- The floor of a field robot's front bay. It keeps mud and spray from the electrics above. 20 a year.
- Datum: middle of its rear edge; x forward, y across.
- It lies on cross members 60 mm wide, centred at x = 0, 280, 520 and 840. The next floor sheet shares the first one.
- Side rails run below it, with their outer faces at y = ±900. The frame ends at x = 870.
- Two 240 kg batteries stand on rails that cross the members at y = ±220 and ±600.
- Cables come up through split grommets for 40 mm holes in 2 mm sheet: one at x = 140, y = 0, and one at x = 700, y = ±605 for each front leg.
- Leg pads lie under the sheet from y = ±635 outward, between the last two members.
- Pads for the body's bolts, 40 mm square, stand on the sheet at x = 530, y = ±835 and at x = 715, y = ±400.

The battery rails span from member to member, so the sheet is only squeezed between them and need not carry the packs in bending. That allows 2 mm S235, which also suits the grommets. The body's two pads at x = 715 do stand on bare sheet and will give a little, so they can only steady the body; its weight must rest on the pads at the sides.

The blank is 870 x 1,800 mm. It reaches the outer faces of the frame and the middle of the shared member, where 30 mm of bearing is left for its weld. Laser cutting gives outline and holes in one go, with no tool to pay for.

All three holes are 40 mm. The one at x = 140 falls midway between two members. Those at y = ±605 end 10 mm short of the leg pads. The outline is broken by 0.3 mm so that paint holds on the edge; the round holes stay as cut, since grommets cover them.

The part in FreeCAD (millimetres):

```python
"""Front deck. The origin is the middle of the machine, at the sheet's underside; the front lies toward -x and the sheet's rear edge at x = -620."""

import FreeCAD as App
import Part
from FreeCAD import Vector

GROMMET_HOLE = 40
EDGE_BREAK = 0.3  # chamfer on the edges of the sheet's outline
SIDES = (-1, 1)
WHEELBASE = 2600
TRACK = 1950
HALF_WIDTH = 900
FRAME_END = 1490
DECK_T = 2
DECK_SEAM = 620
LEG_GROMMET, LAMP_GROMMET_X = (20, 370), -760


def break_edges(sheet):
    """Round holes that lie under heads and grommets stay as cut."""
    rims = [
        edge for edge in sheet.Edges
        if not edge.isClosed() and abs(edge.CenterOfMass.z - DECK_T / 2) > DECK_T / 4
    ]
    return sheet.makeChamfer(EDGE_BREAK, rims)


def end_deck(end, edge, *grommets):
    xs = (end * DECK_SEAM, edge)
    deck = Part.makeBox(max(xs) - min(xs), 2 * HALF_WIDTH, DECK_T, Vector(min(xs), -HALF_WIDTH, 0))
    legs = [(end * (WHEELBASE / 2 + LEG_GROMMET[0]), s * (TRACK / 2 - LEG_GROMMET[1])) for s in SIDES]
    for x, y in [*grommets, *legs]:
        deck = deck.cut(Part.makeCylinder(GROMMET_HOLE / 2, DECK_T + 2, Vector(x, y, -1)))
    return break_edges(deck.Solids[0])


result = end_deck(-1, -FRAME_END, (LAMP_GROMMET_X, 0))
Part.show(result)
```
